- One pin joins each end of a hydraulic lift cylinder to its fork on a trenching machine. Both ends use the same pin.
- Each fork measures 102 mm over its outer faces, has 9.5 mm cheeks and is bored 25 mm.
- The cylinder's eye is 80 mm wide and also bored 25 mm. It swings slowly under load.
- Force: 27.5 kN, across the pin.
- The pin goes in from the left. On the right it is retained by a 52 mm washer, 6.35 mm thick, and an M12 × 25 bolt.
- Soil and water reach it, and it must come out for cylinder repairs. 600 a year.

Shear is only 28 MPa at the left cheek, and 37 MPa at the right one, where the M12 hole hollows the pin; bending decides. Half the force acts about 26 mm from the middle of each cheek, which makes 360 N·m. On a 24.9 mm pin that is 237 MPa, so I choose C45 rather than mild steel.

The pin is turned in one piece with a 34 mm head, 5 mm thick, that stops it on the left. The shank is 0.08 mm smaller than the bores, so it can be pushed in by hand and drawn out again. That holds only while it is free of rust, and soil and water can seize a bare, dry pin. I therefore have it plated with 8 µm of zinc, which leaves 0.06 mm of play. The swinging eye wears through the zinc in time, so the shank also gets waterproof grease at fitting and again each season. There is no grease hole: for this the load is set down and the pin drawn.

It is 102.8 mm long under the head, 0.8 mm more than the fork. The end washer therefore tightens on the pin and does not squeeze the cheeks onto the eye. The M12 thread runs 23 mm deep, and the bolt uses about 19 mm of it. A 1 mm chamfer leads the pin through three bores in turn.

The model, in FreeCAD:

```python
"""Cylinder pin."""

import math
import FreeCAD as App
import Part
from FreeCAD import Vector

PITCH = {6: 1, 8: 1.25, 10: 1.5, 12: 1.75, 14: 1.5, 16: 2, 22: 1}
CORE = {6: 5, 8: 6.8, 10: 8.5, 12: 10.2, 14: 12.5, 16: 14}
ARM_HALF = 51
PIN_D = 25
PIN_LENGTH = 2 * ARM_HALF + 0.8
UP = Vector(0, 0, 1)
DOWN = Vector(0, 0, -1)


def half_section(points):
    """Corners (radius, z) of a turned piece, ready to revolve about Z."""
    corners = [Vector(x, 0, z) for x, z in points]
    return Part.Face(Part.makePolygon(corners + corners[:1]))


def tap(shape, d, depth, spot, along=UP):
    """Blind threads, drilled three pitches deeper."""
    core_depth = depth + 3 * PITCH[d]
    shape = shape.cut(Part.makeCylinder(d / 2, depth, spot, along))
    shape = shape.cut(Part.makeCylinder(CORE[d] / 2, core_depth, spot, along))
    point = spot + along * core_depth
    return shape.cut(Part.makeCone(CORE[d] / 2, 0, CORE[d] / 2 / math.tan(math.radians(70)), point, along))


def make_cylinder_pin():  # turned to these sizes, then plated with 0.008 of zinc; greased at fitting
    r, length = PIN_D / 2 - 0.04, PIN_LENGTH
    profile = half_section([(0, -5), (16, -5), (17, -4), (17, 0), (r, 0), (r, length - 1), (r - 1, length), (0, length)])
    pin = profile.revolve(Vector(0, 0, 0), UP, 360)
    return tap(pin, 12, 23, Vector(0, 0, length), DOWN)


result = make_cylinder_pin()
Part.show(result)
```
